- Job: hold a robot arm's slewing reducer in its pedestal. 120 a year.
- Datum: the pedestal deck's top and the slewing axis.
- Deck: 342 mm hole, M16 threads on a 330 mm square, 12 mm dowel holes at (110, 165) and (−165, −110).
- The reducer hangs output down. Its output face, 176 mm across, is 73 mm below the deck, with eight M12 threads on a 146 mm circle.
- A turntable, 300 mm across, turns above, down to 15 mm below the deck.
- A 50 mm cable tube rises on the axis. Its flange has four M4 screws on a 64 mm circle, from below.
- An overrun finger, 55.4 × 20 mm at its root, enters from below at 137 mm radius, with two M12 screws 92 mm apart. It takes 42 kN sideways, and must be visible.
- Old grease leaves the reducer 46 mm from the axis.
- A 10 mm dowel, 73 mm from the axis toward +X, sets the output's angle. At the arm's zero an 8 mm gauge pin comes down through the turntable, 138 mm from the axis toward +X.
- An M4 earth screw enters from below, 50 mm from the axis toward +Y.
- Loads: 4,900 N m of tilt, 3,000 N m of drive torque.

The reducer's face lies below the deck, so the part is a cup hanging from a flange. Its weight loads no motor; sand-cast iron gives a stiff cup cheaply, from one core.

- The floor is 22 mm thick under the output. Tilt puts 4 × 4,900 / (8 × 0.146) = 16.8 kN on the worst M12 screw.
- The wall is about 10 mm. The inside opens from 306 to 310 mm, which leaves at least 4 mm round the turntable.
- The flange is 400 mm square and 25 mm thick. Its 336 mm spigot is loose in the deck's hole, so the two dowels alone locate it.
- A 56 × 29 mm window takes the finger, with M12 threads beside it, so a bent finger is changed from below. A 20 mm hole in the wall shows it.
- An M10 port passes old grease, and six 8 mm holes drain the cup.
- Outer faces have 1.5° of draft, but for the spigot, whose 9 mm are straight; only the seats and the window are milled.

The part in build123d (millimetres):

```python
"""Base."""

import functools
import math
from collections import namedtuple
from build123d import *

X, Y, Z = Vector(1, 0, 0), Vector(0, 1, 0), Vector(0, 0, 1)
PITCH = {3: 0.5, 4: 0.7, 5: 0.8, 6: 1, 8: 1.25, 10: 1.5, 12: 1.75, 16: 2}
CLEARANCE = {3: 3.4, 4: 4.5, 5: 5.5, 6: 6.6, 8: 9, 10: 11, 12: 13.5, 16: 17.5}
DRAFT = 1.5
LEAD_IN = 0.5
Bolts = namedtuple("Bolts", "size length circle count start")
Holes = namedtuple("Holes", "kind face spots d depth pitch extra sink point", defaults=(0, 0, None, 0))
Seat = namedtuple("Seat", "face steps")
Dowel = namedtuple("Dowel", "d length out angle")
Reducer = namedtuple("Reducer", "ratio flange pilot nose output core case_bolts output_bolts cord race dowel")


def facing(way, x=0, y=0, z=0):
    """A plane through a point that looks along one of the axes."""
    return Plane((x, y, z), x_dir=Y if way.X else X, z_dir=way)


def ring(bolts):
    turns = [math.radians(bolts.start + 360 * k / bolts.count) for k in range(bolts.count)]
    return [(bolts.circle / 2 * math.cos(a), bolts.circle / 2 * math.sin(a)) for a in turns]


def corners(x, y):
    return [(x, y), (-x, y), (-x, -y), (x, -y)]


def clear(face, spots, size, depth, sink=None):
    """Clearance holes; sink: (diameter, depth) of a counterbore, or (diameter, 0) of a countersink."""
    return Holes("drill", face, spots, CLEARANCE[size], depth, sink=sink)


def tapped(face, spots, size, depth, pitch=None):
    """Blind tapped holes, drilled two and a half pitches deeper than their thread."""
    return Holes("tap", face, spots, size, depth, pitch or PITCH[size], 2.5 * (pitch or PITCH[size]))


def tapped_through(face, spots, size, depth, pitch=None):
    return Holes("tap", face, spots, size, depth, pitch or PITCH[size])


def ring_seat(face, spots, size):
    """Flat counterbores that squeeze an O-ring (bore, cord) by a quarter."""
    return Holes("drill", face, spots, size[0] + 2 * size[1], 0.75 * size[1])


def dowel_spot(pin):
    return ring(Bolts(pin.d, pin.length, 2 * pin.out, 1, pin.angle))


def dowel_hole(face, pin, through=0):
    """A reamed hole for half of a dowel, or one through a wall of that thickness."""
    return Holes("ream", face, dowel_spot(pin), pin.d, through or pin.length / 2 + 0.5, extra=0 if through else 1)


FRONT = 270  # degrees; where the middle of the range of J1, the slewing axis, points
J1_REDUCER = Reducer(69, (250, 22), (210, 22), (210, 50), (176, 58), 78, Bolts(10, 40, 230, 12, 15), Bolts(12, 40, 146, 8, 22.5), 3, (200, 26), Dowel(10, 24, 73, 0))
PEDESTAL_TOP = 1140
SHEET = 2
BASE_FLANGE, BASE_THICK = 400, 25
BASE_TOP = PEDESTAL_TOP - SHEET
DECK_TOP = BASE_TOP - BASE_THICK
BASE_BOLTS, BASE_DOWELS, BASE_DOWEL = corners(165, 165), [(110, 165), (-165, -110)], (12, 30)
BASE_EARTH_AT = (0, -50)
J1_SEAT = 1098
J1_OUTPUT = J1_SEAT - J1_REDUCER.output[1]
BASE_BOTTOM, BASE_CUP, BASE_WALL, RECESS = J1_OUTPUT - 22, 330, 10, 3
BASE_SPIGOT, BASE_SOLE, DRAINS = (336, 9), (190, 3), Bolts(8, 0, 250, 6, 0)
J1_STOP_OUT = 137
FINGER_BOLTS, STOP_WINDOW, STOP_FACING, SIGHT_HOLE = Bolts(12, 60, 92, 2, 0), (56, 29, 4.5), 40, (20, 1072)
J1_ZERO = Dowel(8, 0, 138, -90)  # at J1's zero a gauge pin drops through the turntable into the base
CABLE_TUBE = (50, 45)
CABLE_TUBE_BOLTS = Bolts(4, 12, 64, 4, 45)
GREASE_PLUG, J1_OUTLET_AT, OUTLET_RING = (10, 10), (-46, 0), (11, 1.5)  # the reducer is filled from above, and its old grease leaves through the floor
BASE_UNDER = facing(-Z, z=BASE_BOTTOM - DECK_TOP)  # the base's origin lies on the deck
BASE_PILOT = Seat(facing(Z, z=J1_OUTPUT + RECESS - DECK_TOP), [(J1_REDUCER.output[0], RECESS)])
BASE_BORE = Seat(BASE_UNDER.offset(BASE_SOLE[1]), [BASE_SOLE, (CABLE_TUBE[0] + 1, J1_OUTPUT - BASE_BOTTOM + BASE_SOLE[1])])
DRAIN_HOLES = Holes("drill", BASE_BORE.face, ring(DRAINS), DRAINS.size, J1_OUTPUT - BASE_BOTTOM + BASE_SOLE[1] + RECESS)
BASE_HOLES = [clear(BASE_UNDER, ring(J1_REDUCER.output_bolts), 12, J1_OUTPUT - BASE_BOTTOM), tapped(BASE_UNDER, [*ring(CABLE_TUBE_BOLTS), BASE_EARTH_AT], 4, 9),
              clear(facing(Z, z=BASE_THICK), BASE_BOLTS, 16, BASE_THICK), Holes("ream", facing(Z, z=BASE_THICK), BASE_DOWELS, BASE_DOWEL[0], BASE_THICK)]
STOP_SEAT, STOP_DEEP = BASE_UNDER.shift_origin(BASE_UNDER.origin + Y * J1_STOP_OUT), J1_OUTPUT + RECESS + 6 - BASE_BOTTOM
STOP_HOLES = [tapped_through(STOP_SEAT, ring(FINGER_BOLTS), FINGER_BOLTS.size, STOP_DEEP), Holes("drill", facing(Y, 0, BASE_CUP / 2, SIGHT_HOLE[1] - DECK_TOP), [(0, 0)], SIGHT_HOLE[0], BASE_WALL + 4)]
J1_OUTLET = tapped_through(BASE_UNDER, [J1_OUTLET_AT], GREASE_PLUG[0], J1_OUTPUT - BASE_BOTTOM)
J1_OUTLET_SEAT = ring_seat(BASE_PILOT.face.offset(-RECESS), [J1_OUTLET_AT], OUTLET_RING)
BASE_CLOCKING = [dowel_hole(facing(Z, z=J1_OUTPUT - DECK_TOP), J1_REDUCER.dowel), dowel_hole(BASE_PILOT.face, J1_ZERO._replace(length=24, angle=FRONT - J1_ZERO.angle))._replace(point=2.3)]


def chamfered(profile):
    """The corners of a half section, with its chamfers cut."""
    points = []
    for k, (r, z, *cut) in enumerate(profile):
        here = Vector(r, z)
        ends = [Vector(*profile[(k + step) % len(profile)][:2]) for step in (-1, 1)]
        points += [tuple(here + (end - here).normalized() * cut[0])[:2] for end in ends] if cut and cut[0] > 0 else [(r, z)]
    return points


def outline(points, plane=Plane.XY):
    with BuildSketch(plane) as sketch:
        with BuildLine():
            Polyline(*points, close=True)
        make_face()
    return sketch.sketch


def rounded(points, plane=Plane.XY):
    """A polygon of (x, y, corner radius)."""
    with BuildSketch(plane) as sketch:
        add(outline([p[:2] for p in points]))
        for x, y, radius in points:
            if radius:
                fillet(sketch.vertices().sort_by_distance((x, y))[0], radius)
    return sketch.sketch


def half(profile):
    rounds = {(r, z): -cut[0] for r, z, *cut in profile if cut and cut[0] < 0}
    return rounded([(*point, rounds.get(point, 0)) for point in chamfered(profile)], Plane.XZ)


def slab(plane, x, y, corner=0):
    with BuildSketch(plane) as sketch:
        RectangleRounded(x, y, corner) if corner else Rectangle(x, y)
    return sketch.sketch


def round_body(profile, plane=Plane.XY):
    with BuildPart() as body:
        revolve(half(profile), Axis.Z)
    return plane.location * body.part.solid()


def bore(*features):
    """Cuts patterns of holes and stepped seats into the part that is being built."""
    for feature in features:
        if isinstance(feature, Seat):
            profile, top = [(0, 0)], 0
            for d, depth in feature.steps:
                profile += [(d / 2 + LEAD_IN, -top), (d / 2, -top - LEAD_IN), (d / 2, -depth)]
                top = depth
            tool, spots = round_body([*profile, (0, -top)]), [(0, 0)]
        else:
            r, core, end = feature.d / 2, (feature.d - feature.pitch) / 2, -feature.depth - feature.extra
            if feature.sink and feature.sink[1]:
                mouth = [(0, 0), (feature.sink[0] / 2, 0), (feature.sink[0] / 2, -feature.sink[1]), (r, -feature.sink[1])]
            elif feature.sink:
                mouth = [(0, 2), (feature.sink[0] / 2 + 2, 2), (r, r - feature.sink[0] / 2)]
            else:
                mouth = [(0, 0), (r, 0)]
            shank = [(r, -feature.depth), (core, -feature.depth), (core, end)] if feature.pitch and feature.extra else [(r, end)]
            tool, spots = round_body([*mouth, *shank, (0, end - feature.point)]), feature.spots
        add([feature.face.location * Pos(*spot) * tool for spot in spots], mode=Mode.SUBTRACT)


@functools.cache
def base_skin():
    slope, bottom, (spigot, deep) = math.tan(math.radians(DRAFT)), BASE_BORE.face.origin.Z, BASE_SPIGOT
    with BuildPart() as base:
        extrude(slab(Plane.XY, BASE_FLANGE, BASE_FLANGE, 35), BASE_THICK, taper=DRAFT)
        revolve(half([(0, bottom), (BASE_CUP / 2 + slope * bottom, bottom, 3), (BASE_CUP / 2, -deep - 5), (spigot / 2, -deep), (spigot / 2, 0), (0, 0)]), Axis.Z)
    return base.part


@functools.cache
def base_room():
    """The base's core: the cup round the J1 reducer."""
    floor, inside = BASE_PILOT.face.origin.Z, BASE_CUP / 2 - BASE_WALL
    with BuildPart() as room:
        revolve(half([(0, floor), (inside - 2, floor, -6), (inside, BASE_THICK), (inside, BASE_THICK + 10), (0, BASE_THICK + 10)]), Axis.Z)
    return room.part


with BuildPart() as base:
    add(base_skin())
    add(base_room(), mode=Mode.SUBTRACT)
    extrude(slab(STOP_SEAT, BASE_CUP, STOP_FACING), BASE_SOLE[1], mode=Mode.SUBTRACT)
    extrude(slab(STOP_SEAT, *STOP_WINDOW), -STOP_DEEP, mode=Mode.SUBTRACT)
    bore(BASE_PILOT, BASE_BORE, DRAIN_HOLES, *BASE_HOLES, *BASE_CLOCKING, *STOP_HOLES, J1_OUTLET, J1_OUTLET_SEAT)

result = base.part
```
